Some users of our food warmer will push an electric heater in under the water pan. Design the rail for the +y side. Datum: the middle of the pan floor's underside; x runs toward the closed end, z up.

The heater hangs by a top plate 95 wide and 3 thick, close under the floor. Its body is 80 wide. It weighs up to 2 kg, so 10 N per rail. The floor is flat out to a radius of 115.

An upright end strip joins the two rails. Its inner face is at x = 143.8 and its lower edge at z = -21; it has a 3.3 hole at y = 43, z = -15.5. Its top folds back toward the pan as a hood, 1.2 thick with an inside bend radius of 1.2: the outer corner is at x = 145, z = -8, and the hood rises from there at 10 degrees.

Fuel cans pass below, so up to x = 70 nothing may hang lower than z = -5.5. Expect flame heat and steam. One per unit, 3,000 a year.

Only 5.5 mm of height is free, so the rail is a shallow fold of 0.8 mm stainless 304, 4.2 mm deep. Its web stands 48.2 mm from the centreline and a 6 mm lip turns inward under the heater's plate. That leaves a channel 3.4 mm high for the 3 mm plate, and 43 mm to the lip's edge for the 40 mm half-width of the body. The lip is 112 mm long: 10 N on its 5.2 mm overhang gives about 4 MPa.

A 13 mm flange turns outward against the pan for spot welding. It ends at x = 95, where its corner is 113 mm from the centre and still on the flat floor.

Past the lip, after a 2 mm relief, the web deepens to a cheek that reaches z = -21. There a 13 mm tab turns in behind the end strip and takes the rivet. The folds along the web are too close together for a press brake's V-dies, so a form die in an ordinary press makes them; 3,000 a year would not pay for multi-slide tooling.

The model, in CadQuery:

```python
"""Right rail."""

import cadquery as cq

SLIDE_W = 98
SLIDE_H = 21
SLIDE_FRONT = 145
RAIL_T, RAIL_BEND_R, STOP_T, STOP_BEND_R = 0.8, 0.8, 1.2, 1.2
RAIL_BACK, RAIL_FRONT, RAIL_H, RAIL_FLANGE, RAIL_LIP = -42, 95, 4.2, 13, 6  # for a heater's flange; a can 60 high passes under them
RAIL_CHEEK, RAIL_TAB, RAIL_RELIEF = 23, 13, 2  # the cheek's root, and its tab for the rivet
LIP_END = RAIL_FRONT - RAIL_CHEEK - RAIL_RELIEF
HOOD_DROP = 8
RIVET_HOLE = 3.3
RIVET_Y = 43
RIVET_Z = -15.5


def rail_web():
    """Corners (x, z) of a rail's flat web, between its bends; past the lip it deepens to a cheek, which slopes under the hood."""
    bend = RAIL_T + RAIL_BEND_R
    nose, tab_top = SLIDE_FRONT - STOP_T - bend, -HOOD_DROP - STOP_T - STOP_BEND_R
    return [(RAIL_BACK, -bend), (RAIL_BACK, bend - RAIL_H), (LIP_END + RAIL_RELIEF, bend - RAIL_H),
            (nose - RAIL_RELIEF, -SLIDE_H), (nose, -SLIDE_H), (nose, tab_top), (RAIL_FRONT, -bend)]


y, bend, front = SLIDE_W / 2, RAIL_T + RAIL_BEND_R, SLIDE_FRONT - STOP_T
lip = (
    cq.Workplane("YZ", origin=(RAIL_BACK, 0, 0))
    .moveTo(y - RAIL_LIP, -RAIL_H)
    .lineTo(y - bend, -RAIL_H)
    .tangentArcPoint((y, bend - RAIL_H), relative=False)
    .lineTo(y, -RAIL_H / 2)
    .lineTo(y - RAIL_T, -RAIL_H / 2)
    .lineTo(y - RAIL_T, bend - RAIL_H)
    .tangentArcPoint((y - bend, RAIL_T - RAIL_H), relative=False)
    .lineTo(y - RAIL_LIP, RAIL_T - RAIL_H)
    .close()
    .extrude(LIP_END - RAIL_BACK)
)
flange = (
    cq.Workplane("YZ", origin=(RAIL_BACK, 0, 0))
    .moveTo(y, -RAIL_H / 2)
    .lineTo(y, -bend)
    .tangentArcPoint((y + RAIL_BEND_R, -RAIL_T), relative=False)
    .lineTo(y + RAIL_FLANGE, -RAIL_T)
    .lineTo(y + RAIL_FLANGE, 0)
    .lineTo(y + RAIL_BEND_R, 0)
    .tangentArcPoint((y - RAIL_T, -bend), relative=False)
    .lineTo(y - RAIL_T, -RAIL_H / 2)
    .close()
    .extrude(RAIL_FRONT - RAIL_BACK)
)
tab = (
    cq.Workplane("XY", origin=(0, 0, -SLIDE_H))
    .moveTo(front, y - RAIL_TAB)
    .lineTo(front, y - bend)
    .tangentArcPoint((front - bend, y), relative=False)
    .lineTo(front - 2 * bend, y)
    .lineTo(front - 2 * bend, y - RAIL_T)
    .lineTo(front - bend, y - RAIL_T)
    .tangentArcPoint((front - RAIL_T, y - bend), relative=False)
    .lineTo(front - RAIL_T, y - RAIL_TAB)
    .close()
    .extrude(SLIDE_H - HOOD_DROP - STOP_T - STOP_BEND_R)
)
web = cq.Workplane("XZ", origin=(0, y, 0)).polyline(rail_web()).close().extrude(RAIL_T)
rivet_hole = (
    cq.Workplane("YZ", origin=(front, 0, 0))
    .moveTo(RIVET_Y, RIVET_Z)
    .circle(RIVET_HOLE / 2)
    .extrude(-RAIL_T)
)

result = flange.union(web).union(lip).union(tab).cut(rivet_hole)
```
